- Keeps two frame plates of a drone apart where a leg is bolted on, and holds the lower shell's side wall.
- Plates are 30 mm apart. Datum: the lower plate's top face, midway between two M3 leg screws that pass through both plates at x = ±8; x points outward.
- A landing pulls a leg screw with up to 2.1 kN.
- One more M3 screw, from above at x = 0, holds the brace while the leg is off.
- The shell's inner wall lies at x = 19.6 at the bottom and leans outward by 3°. Two M2.5 screws enter square to it, about 3 and 9 mm up.
- A thin web at x = 13.6 has an opening 6.4 wide and 13.2 high, standing on the lower plate.
- Room: inward to x = -12.4, and 4 mm to each side of the screws' plane. A 2 mm thick strip runs along the inside of the shell's wall, from 12 mm above the lower plate upward.
- 400 a year, outdoors.

Tightening the leg screws would bend the thin plates together, so solid metal has to stand round each screw. The brace is a 6 mm thick profile, milled from 6061 and anodised.

It has two columns with 3.4 mm holes. Each keeps about 33 mm² of section, so a clamping force that matches the landing's 2.1 kN gives 64 MPa. A window of 9 × 17 mm between them saves mass. It ends below the top thread, which is 5.5 mm deep.

From the foot a lug reaches out to the shell. It is 11.7 mm high and 6 mm thick, to pass through the web's opening and stay 0.3 mm under the shell's strip, and a 4 mm radius joins it to the column. Its end leans with the wall, so the shell lies flat on it. Two M2.5 threads, 5.5 mm deep and square to that face, take the shell's screws.

The part in OpenSCAD (millimetres):

```openscad
// Leg brace. Stands between the plates over a leg socket, on a screw of its own, and carries the lower shell's flank.

$fn = 96;
eps = 0.01;

ARM_Z = 305;
M3_CLEAR = 3.4;
SHEET = 1.5;
WALL = 1.2;
DRAFT = 3;
PLATE_GAP = 30;
FLOOR_Z = ARM_Z - PLATE_GAP / 2;
UNDER_Z = FLOOR_Z - SHEET;
HULL = [[0, -169], [89.5, -110], [89.5, 116], [46, 144]];
SKID_X = 180;
SLEEVE_D = 22;
SKID_Z = SLEEVE_D / 2;
LEG_ANGLE = 22;
LEG_TOP = (UNDER_Z - SKID_Z) / cos(LEG_ANGLE);
LEG_TOP_X = SKID_X - LEG_TOP * sin(LEG_ANGLE);
LEG_SCREW_X = 8;
BRACE_T = 6;
BRACE_END = 3.5;
SIDE_SCREW_Z = [293, 299];
SIDE_TAP = 5.5;
BRACE_FACE_H = 11.7;
BRACE_TAP = 5.5;
LEAN = tan(DRAFT);

end = LEG_SCREW_X + BRACE_END;

function face(z) = HULL[1][0] - WALL - (ARM_Z - FLOOR_Z - z) * LEAN - LEG_TOP_X;

// A place on the outside of the hull's flank at height z: its z points out.
module flank(z) {
    translate([HULL[1][0] - abs(z - ARM_Z) * LEAN, 0, z])
        rotate([0, 90 - sign(z - ARM_Z) * DRAFT, 0])
            children();
}

// A hole of depth h, down from the origin.
module hanging_hole(r, h) {
    translate([0, 0, -h])
        cylinder(r = r, h = h + eps);
}

module side() {
    difference() {
        offset(r = -4) offset(delta = 4)
            polygon([
                [-end, 0],
                [face(0), 0],
                [face(BRACE_FACE_H), BRACE_FACE_H],
                [end, BRACE_FACE_H],
                [end, PLATE_GAP],
                [-end, PLATE_GAP]
            ]);
        translate([0, 12])
            offset(r = 3.5)
                square([9 - 2 * 3.5, 17 - 2 * 3.5], center = true);
    }
}

module brace() {
    difference() {
        rotate([90, 0, 0])
            linear_extrude(height = BRACE_T, center = true)
                side();

        for (x = [-LEG_SCREW_X, LEG_SCREW_X])
            translate([x, 0, -eps])
                cylinder(d = M3_CLEAR, h = PLATE_GAP + 2 * eps);

        translate([0, 0, PLATE_GAP]) {
            hanging_hole(1.5, BRACE_TAP);  // M3
            hanging_hole(1.25, BRACE_TAP + 2);
        }

        translate([-LEG_TOP_X, 0, -FLOOR_Z])
            for (z = SIDE_SCREW_Z)
                flank(z) {
                    hanging_hole(1.25, WALL + SIDE_TAP);  // M2.5
                    hanging_hole(1.025, WALL + SIDE_TAP + 1.5);
                }
    }
}

brace();
```
